Inside a toy quadcopter, a flat pouch cell lies under the plugs of the motor leads. Something has to fill the gap, so that the cell stays down and the plugs stay in their sockets through knocks and vibration.

- Cell: top face 15 mm wide, must not be dented.
- Plugs: two side by side, each with a body of 3 × 3 mm, centred 4.75 mm either side of the cell's middle line. Their faces are 2.0 mm above the cell.
- A 1.8 mm axle crosses the cell 7.6 mm from the plugs' common line and must stay free.
- It must stay put on the cell while the cell is turned over and fitted.
- 400,000 a year.

A gap of 2.0 mm with a delicate pouch on one side calls for foam. I take self-adhesive EVA strip, 3 mm thick: it is squeezed by a third, so it keeps pressing on both plugs and still takes up differences in the cell's thickness.

At 13 mm long, the pad covers both plug bodies, whose outer edges are 12.5 mm apart, and stays within the 15 mm cell. At 6 mm wide it ends 3.7 mm short of the axle's surface. The outline is one plain shape with 1.5 mm corners, cut on a steel-rule die.

The model, in OpenSCAD:

```openscad
// Foam pad.

$fn = 96;

pad = [13, 6, 3];  // foam, as cut; one lies under each pair of motor plugs, which squeeze it by a third
pad_round = 1.5;

module foam_pad() {
    linear_extrude(pad[2])
        offset(r = pad_round)
            square([pad[0] - 2 * pad_round, pad[1] - 2 * pad_round], center = true);
}

foam_pad();
```
